The hub is the hollow output of a damper actuator. It carries torque between a gear sector, a cam sleeve and the clamp that grips the damper's shaft. Heights are from the lower plate's outer face.

1. Shafts up to 26.7 mm pass through it.
2. The sector sits on it from -0.3 to 18.9 mm and must be held from above.
3. The sleeve spans 20.5 to 59.7 mm and is driven over its top 8 mm.
4. The clamp is 2.5 mm sheet. It sits from 59.8 to 62.3 mm or, with the actuator turned over, from -2.8 to -0.3 mm. Installers move it and secure it without special tools.
5. All three must fit in one angular position only.
6. Water mustn't creep along the hub inside sector or sleeve.
7. Worst torque: 61 Nm.
8. Room: 36 mm across, from -5 to 67 mm.

60,000 a year, exposed at both ends.

Three parts have to slide on and share one angle, so the whole length is a spline: 48 teeth of module 0.7, 35 mm over the tips. It is hobbed end to end on S355 tube bored to 27 mm. One tooth is milled away, and matching bores then fit in a single position.

Everything else is a turned groove. A circlip groove at 18.9 mm holds the sector down. A 0.9 mm groove beyond each clamp seat takes a snap-on clip, so the clamp can change ends. Two grooves 3.15 mm wide, inside sector and sleeve, take O-rings that block the gaps between the teeth.

The weakest section is 31.6 mm over a 27 mm bore. There 61 Nm gives 21 MPa, so the bore and grooves set the wall, not strength. The short lower end leaves only 0.8 mm of land beyond its clip groove, which is the hub's most delicate spot. Zinc plating protects the exposed ends.

The part in CadQuery (millimetres):

```python
"""Hub. z = 0 lies 6.5 mm below the lower plate's outer face, which is at Z_BASE."""

import math
import cadquery as cq


def polar(radius, angle, about=(0, 0)):
    return (about[0] + radius * math.cos(math.radians(angle)), about[1] + radius * math.sin(math.radians(angle)))


Z_BASE = 6.5
Z_HUB = 72
Z_HUB_END = 2
FLOAT = 0.3
PRESSURE_ANGLE = 20
SPLINE = (0.7, 48, 0)  # module, teeth, shift
MASTER_W = 2
HUB_D, HUB_BORE, HUB_CHAMFER = 35, 27, 0.5
SPLINE_GLAND_W = 3.15
Z_SPLINE_SEALS = (20, 48)
Z_LOWER_SEAT = Z_BASE - FLOAT  # the clamp seats here when the actuator is turned over to close the other way
Z_CIRCLIP = 25.4
CIRCLIP_GROOVE_D = 33
CIRCLIP_GROOVE_W = 1.6
CLAMP_T = 2.5
Z_CLAMP = 66.3
CLIP_GROOVE_D = 31.6
CLIP_GROOVE_W = 0.9
Z_CLIP = Z_CLAMP + CLAMP_T
HUB_GROOVES = [(CLIP_GROOVE_D, Z_LOWER_SEAT - CLAMP_T - CLIP_GROOVE_W, CLIP_GROOVE_W), (CIRCLIP_GROOVE_D, Z_CIRCLIP, CIRCLIP_GROOVE_W), (CLIP_GROOVE_D, Z_CLIP, CLIP_GROOVE_W),
               *[(CLIP_GROOVE_D, z, SPLINE_GLAND_W) for z in Z_SPLINE_SEALS]]


def level(z):
    return cq.Workplane("XY", origin=(0, 0, z))


def tip_r(gear):
    module, teeth, shift = gear
    return module * (teeth / 2 + 1 + shift)


def root_r(gear):
    module, teeth, shift = gear
    return module * (teeth / 2 - 1.25 + shift)


def gear_outline(plane, gear):
    """Involute teeth with round roots, the first one on +x."""
    module, teeth, shift = gear
    pressure = math.radians(PRESSURE_ANGLE)
    pitch_r = module * teeth / 2
    base_r = pitch_r * math.cos(pressure)
    thickness = module * (math.pi / 2 + 2 * shift * math.tan(pressure))

    def half_tooth(r):
        rolled = math.acos(min(base_r / r, 1))
        return math.degrees(thickness / 2 / pitch_r + math.tan(pressure) - pressure - math.tan(rolled) + rolled)

    root, tip = root_r(gear), tip_r(gear)
    foot = root + 0.22 * module
    flank = [(r, half_tooth(r)) for r in (foot, (foot + tip) / 2, tip)]
    step = 360 / teeth
    outline = plane.moveTo(*polar(foot, -flank[0][1]))
    for k in range(teeth):
        rising = [polar(r, k * step - half) for r, half in flank]
        falling = [polar(r, k * step + half) for r, half in reversed(flank)]
        outline = (
            outline.threePointArc(rising[1], rising[2])
            .lineTo(*falling[0])
            .threePointArc(falling[1], falling[2])
            .threePointArc(polar(root, (k + 0.5) * step), polar(foot, (k + 1) * step - flank[0][1]))
        )
    return outline.close()


def master_gap(floor):
    """The room of the spline's missing tooth, outward from this radius."""
    return cq.Workplane("XY").box(HUB_D, MASTER_W, Z_HUB, centered=(False, True, False)).translate((floor, 0, 0))


def ring(*points):
    """A profile of (radius, height) points, revolved about z."""
    return cq.Workplane("XZ").polyline(points).close().revolve(360, (0, 0, 0), (0, 1, 0))


hub = (
    gear_outline(level(Z_HUB_END), SPLINE)
    .extrude(Z_HUB - Z_HUB_END)
    .cut(master_gap(root_r(SPLINE)))
    .cut(level(0).circle(HUB_BORE / 2).extrude(Z_HUB))
)
for diameter, start, width in HUB_GROOVES:
    hub = hub.cut(level(start).circle(HUB_D).circle(diameter / 2).extrude(width))
for end, way in ((Z_HUB_END, 1), (Z_HUB, -1)):
    hub = hub.cut(ring((HUB_D / 2 - HUB_CHAMFER, end), (HUB_D / 2 + 1, end), (HUB_D / 2 + 1, end + way * (HUB_CHAMFER + 1))))
    hub = hub.cut(ring((HUB_BORE / 2 + HUB_CHAMFER, end), (HUB_BORE / 2 - 1, end), (HUB_BORE / 2 - 1, end + way * (HUB_CHAMFER + 1))))

result = hub
```
